- One of two folding blades on a drone rotor that turns clockwise, seen from above.
- The rotor sweeps 180 mm and must lift 3.1 N at 9,000 rpm.
- Datum: the blade's pivot axis, 13.5 mm from the rotor's axis, at mid-height of the fork that holds it.
- Fork: 2.6 mm high, with its floor 4.5 mm inward of the pivot. The pivot is a 2.6 mm steel shoulder.
- The blade must swing freely about 100° each way and open by its own pull.
- At the tip circle, the aircraft's top comes within 2 mm below the datum height.
- Blades for the opposite rotation are in the same box, and a user must be able to tell them apart by touch.
- Grass and twigs will hit it. 80,000 a year.

A blade of about 2 g, centred 45 mm from the rotor's axis, pulls 0.002 x 0.045 x 942² = 80 N. The root is 7.2 mm wide and 2.4 mm thick with a 2.8 mm hole, so 10.6 mm² carries 7.6 MPa. Moulded PA6-GF30 takes this, stays stiff when thin and survives knocks. The gate is at the root, so the glass fibres flow along the blade.

The root's end is round, to turn past the fork's floor, and leaves 0.1 mm above and below.

The chord grows to 19.6 mm at 20 mm from the pivot and narrows to 8 mm at the tip. The pitch falls from 18° to 8°, because the tip moves faster. Thickness goes from 2.2 to 1.25 mm.

A flat blade would nearly brush the aircraft's top, so this one rises 4.2 mm toward the tip. One pip underneath marks clockwise.

The part in FreeCAD (millimetres):

```python
"""Blade CW."""

import FreeCAD as App
import Part
from FreeCAD import Vector
from math import cos, radians, tan

PIP_D = 1.6  # under blade and arm: one pip for a clockwise rotor, two for an anticlockwise one
PIVOT_R = 13.5
ROOT_W = 7.2
ROOT_T = 2.4
SHOULDER_D = 2.6
PROP_D, CAMBER = 180, 0.06  # 3.1 N at 9,000 rpm
BLADE = [(4, 6.8, 0, 2.2, 0), (9, 10, 8, 2.2, 0), (14, 16.4, 16, 1.9, 0), (20, 19.6, 18, 1.7, 0.1), (28, 19, 16, 1.6, 0.5), (38, 17.2, 14, 1.5, 1.2), (50, 14.6, 12, 1.4, 2.1), (63, 11.6, 10, 1.3, 3.1), (77, 8, 8, 1.25, 4.2)]  # from the pivot, chord, pitch, thickness, rise; the front tips pass 5 mm over the top cover


def along(rows, x):
    """The value at x on the straight lines through rows of (x, value)."""
    a, b = next(((a, b) for a, b in zip(rows, rows[1:]) if x <= b[0]), rows[-2:])
    return a[1] + (b[1] - a[1]) * (x - a[0]) / (b[0] - a[0])


def camber(x):
    """The rise of the aerofoil's middle; it fades with the pitch toward the root and the tip."""
    chord, pitch = (along([(row[0], row[k]) for row in BLADE], x) for k in (1, 2))
    return CAMBER * chord * min(pitch / 12, 1)


def blade_section(x):
    """The upper and the lower line of one aerofoil, both from the leading edge at -y to the trailing edge."""
    chord, pitch, thick, rise = (along([(row[0], row[k]) for row in BLADE], x) for k in (1, 2, 3, 4))
    lines = []
    for way in (1, -1):
        line = []
        for k in range(9):
            u = (1 + cos(radians(22.5 * k))) / 2
            y, bulge = (0.5 - u) * chord * cos(radians(pitch)), 4 * u * (1 - u)
            line.append(Vector(x, y, rise - y * tan(radians(pitch)) + camber(x) * bulge + way * thick / 2 * abs(bulge) ** 0.3 * (0.85 + 0.3 * u)))
        curve = Part.BSplineCurve()
        curve.interpolate(Points=line, Parameters=[float(k) for k in range(9)])
        lines.append(curve.toShape())
    return lines


def aerofoil():
    root, tip = BLADE[0][0], BLADE[-1][0]
    sections = [Part.Wire(blade_section(root + k * (tip - root) / 14)) for k in range(15)]
    return Part.makeLoft(sections, True, False, False, 8)


w, tip = ROOT_W / 2, PROP_D / 2 - PIVOT_R
blade = aerofoil()

# round tip
arc = Part.Arc(Vector(tip - 5, -5, -5), Vector(tip, 0, -5), Vector(tip - 5, 5, -5)).toShape()
outline = Part.makePolygon([
    Vector(tip - 5, 5, -5),
    Vector(tip - 5, 9, -5),
    Vector(tip + 5, 9, -5),
    Vector(tip + 5, -9, -5),
    Vector(tip - 5, -9, -5),
    Vector(tip - 5, -5, -5),
])
blade = blade.cut(Part.Face(Part.Wire([arc] + outline.Edges)).extrude(Vector(0, 0, 15)))

root = Part.makeBox(w + 5.2, ROOT_W, ROOT_T, Vector(-w, -w, -ROOT_T / 2))
ends = [e for e in root.Edges if abs(e.CenterOfMass.x + w) < 0.01 and abs(e.CenterOfMass.z) < 0.01]
root = root.makeFillet(w - 0.1, ends)
blade = blade.fuse(root).removeSplitter()
blade = blade.cut(Part.makeCylinder((SHOULDER_D + 0.2) / 2, 4, Vector(0, 0, -2)))

# a low cone, hanging from the underside
pip_r = (PIP_D + 0.3) / 2
pip = Part.makeCone(pip_r, pip_r - tan(radians(10)), 1, Vector(11, 0, camber(11) - 0.5), Vector(0, 0, -1))

result = blade.fuse(pip).removeSplitter()
Part.show(result)
```
